- Holds the micro servo that tilts a robot's head, inside a U-shaped bracket that pans.
- Datum: the upper face of the U's floor, at the pan axis.
- The servo lies on its side with its shaft pointing left, 28 mm above the floor. Its bottom is 10.6 mm to the right. The case is 22.8 mm high and 12 mm wide here, and its middle is 5.6 mm below the shaft.
- The lugs' undersides are 14.5 mm from the servo's bottom. Their 2 mm holes are 28 mm apart, one above and one below the case.
- The floor has 3.2 mm openings 18.1 mm to the right, 7 mm either side of the middle. It is flat as far as 22.5 mm to the right.
- Stall torque: 0.08 N m about the shaft.
- Pupils must reach every screw with a straight screwdriver.
- 5,000 a year.

The lugs sit well above the servo's bottom, so something must reach round the case to them. One stamped strip of 1.2 mm 5052 does it: a foot on the floor, a web behind the servo's bottom, and two ears along its sides. Each ear ends in a finger that folds in behind one lug, the upper from the front ear and the lower from the rear.

The ears stand 12.6 mm apart, 0.3 mm clear of the case on each side, and the web is 0.3 mm off its bottom. Stall loads each lug by 0.08 / 0.028 = 2.9 N. I estimate 30 MPa in the bracket, still to be tested.

The 2.6x6 lug screws go in from the web's side. The upper one passes above the web, and a 5.5 mm hole lets the lower one and its driver through. Both must be driven before the bracket goes into the U, whose right side then bars the way to the lower one. The foot points away from the servo, so its two M3 screws are reached from above. Web and ears have windows.

The part in FreeCAD (millimetres):

```python
"""Servo bracket. Cradles the tilt servo, which is screwed by its upper lug to the front ear and by its lower lug to the rear one.
x runs forward and y to the left. z = 0 is the foot's underside, on the U's floor; y = 0 is the web's inner face, 10.9 to the right of the pan axis."""

import FreeCAD as App
import Part
from FreeCAD import Vector

SIDES = (-1, 1)  # rear, front
M3_CLEAR = 3.2
MICRO_L = 22.8
MICRO_W = 12
MICRO_SHAFT_X = 5.6
MICRO_LUG_Z = 14.5
MICRO_HOLES = 28
SHEET = 1
PIVOT_Z = 29
CRADLE_T, CRADLE_R, CRADLE_CORNER, CASE_PLAY = 1.2, 1.2, 2, 0.3
CASE_Z = PIVOT_Z - SHEET - MICRO_SHAFT_X
SEAT_Y = CASE_PLAY + MICRO_LUG_Z
FOOT_W, FOOT_L, FOOT_NECK, FOOT_HOLES, FOOT_HOLE_Y = 22, 11.4, 3.8, 14, -7.2
WEB_W, WEB_WINDOW, DRIVER_HOLE = 14, (5, 11), 5.5
EAR_X, EAR_H, EAR_L, EAR_WINDOW, EAR_WINDOW_Y, EAR_RELIEF = MICRO_W / 2 + CASE_PLAY, 18, SEAT_Y - CRADLE_T - CRADLE_R, (4, 10), 5.5, 1.5
ARM_Y, FINGER_FROM, FINGER_TO, FINGER_TIP, FINGER_HOLE = 6, MICRO_L / 2 + 0.2, 17, -3, 2.7  # FINGER_FROM and FINGER_TO are heights from the case's middle
FLIP = App.Placement(Vector(0, 0, 0), App.Rotation(Vector(0, 1, 0), 180))


def corner_edges(plate):
    """The edges that run through a plate's thickness."""
    return [e for e in plate.Edges if abs(e.Length - CRADLE_T) < 1e-6]


def rounded_plate(length, width, height, corner, radius):
    """A box, CRADLE_T thick, with its four corners rounded."""
    plate = Part.makeBox(length, width, height, corner)
    return plate.makeFillet(radius, corner_edges(plate))


def foot_plate():
    """The servo bracket's foot beyond its bend."""
    pad = rounded_plate(FOOT_W, FOOT_L - FOOT_NECK, CRADLE_T, Vector(-FOOT_W / 2, -FOOT_L, 0), CRADLE_CORNER)
    neck = Part.makeBox(WEB_W, FOOT_NECK, CRADLE_T, Vector(-WEB_W / 2, -CRADLE_T - CRADLE_R - FOOT_NECK, 0))
    foot = pad.fuse(neck).removeSplitter()
    foot = foot.makeFillet(CRADLE_R, [e for e in corner_edges(foot) if abs(abs(e.CenterOfMass.x) - WEB_W / 2) + abs(e.CenterOfMass.y + FOOT_NECK) < 1e-6])
    return foot.cut([Part.makeCylinder(M3_CLEAR / 2, CRADLE_T, Vector(k * FOOT_HOLES / 2, FOOT_HOLE_Y, 0)) for k in SIDES])


def web_plate():
    """The servo bracket's web between its three bends. The lower lug's screw and its driver pass through the hole."""
    root = CRADLE_T + CRADLE_R
    bend_x = EAR_X - CRADLE_R
    lower = Part.makeBox(WEB_W, CRADLE_T, CASE_Z - EAR_H / 2 - EAR_RELIEF - root, Vector(-WEB_W / 2, -CRADLE_T, root))
    upper = Part.makeBox(2 * bend_x, CRADLE_T, CASE_Z + EAR_H / 2 - root, Vector(-bend_x, -CRADLE_T, root))
    hole = Part.makeCylinder(DRIVER_HOLE / 2, CRADLE_T, Vector(0, -CRADLE_T, CASE_Z - MICRO_HOLES / 2), Vector(0, 1, 0))
    w, h = WEB_WINDOW
    window = rounded_plate(w, CRADLE_T, h, Vector(-w / 2, -CRADLE_T, CASE_Z - h / 2), CRADLE_R)
    return lower.fuse(upper).removeSplitter().cut([hole, window])


def servo_ear():
    """A windowed ear with its two bends, and the finger that seats one of the servo's lugs. z = 0 is the case's middle."""
    bend_x = EAR_X - CRADLE_R

    section = Part.makeLine(Vector(bend_x, -CRADLE_T, -EAR_H / 2), Vector(bend_x, 0, -EAR_H / 2)).extrude(Vector(0, 0, EAR_H))
    web_bend = section.revolve(Vector(bend_x, CRADLE_R, 0), Vector(0, 0, 1), 90)

    outline = [(CRADLE_R, -EAR_H / 2), (EAR_L, -EAR_H / 2), (EAR_L, FINGER_TO), (ARM_Y, FINGER_TO), (ARM_Y, EAR_H / 2), (CRADLE_R, EAR_H / 2)]
    points = [Vector(EAR_X, y, z) for y, z in outline]
    plate = Part.Face(Part.makePolygon(points + points[:1])).extrude(Vector(CRADLE_T, 0, 0))
    plate = plate.makeFillet(CRADLE_CORNER, [e for e in corner_edges(plate) if abs(e.CenterOfMass.y - ARM_Y) < 1e-6 or (e.CenterOfMass.y > ARM_Y and e.CenterOfMass.z < 0)])
    w, h = EAR_WINDOW
    plate = plate.cut(rounded_plate(CRADLE_T, w, h, Vector(EAR_X, EAR_WINDOW_Y - w / 2, -h / 2), CRADLE_R))

    section = Part.makeLine(Vector(EAR_X, EAR_L, FINGER_FROM), Vector(EAR_X + CRADLE_T, EAR_L, FINGER_FROM)).extrude(Vector(0, 0, FINGER_TO - FINGER_FROM))
    finger_bend = section.revolve(Vector(bend_x, EAR_L, 0), Vector(0, 0, 1), 90)

    finger = Part.makeBox(bend_x - FINGER_TIP, CRADLE_T, FINGER_TO - FINGER_FROM, Vector(FINGER_TIP, SEAT_Y - CRADLE_T, FINGER_FROM))
    finger = finger.makeFillet(CRADLE_CORNER, [e for e in corner_edges(finger) if abs(e.CenterOfMass.x - FINGER_TIP) < 1e-6])
    finger = finger.cut(Part.makeCylinder(FINGER_HOLE / 2, CRADLE_T, Vector(0, SEAT_Y - CRADLE_T, MICRO_HOLES / 2), Vector(0, 1, 0)))

    return web_bend.multiFuse([plate, finger_bend, finger]).removeSplitter()


foot, web, ear, root = foot_plate(), web_plate(), servo_ear(), CRADLE_T + CRADLE_R
section = Part.makeLine(Vector(-WEB_W / 2, -root, 0), Vector(WEB_W / 2, -root, 0)).extrude(Vector(0, 0, CRADLE_T))
bend = section.revolve(Vector(0, -root, root), Vector(1, 0, 0), 90)
case = App.Placement(Vector(0, 0, CASE_Z), App.Rotation())
ears = [ear.transformed(place.toMatrix()) for place in (case, case * FLIP)]
bracket = foot.multiFuse([bend, web] + ears).removeSplitter()

result = bracket
Part.show(result)
```
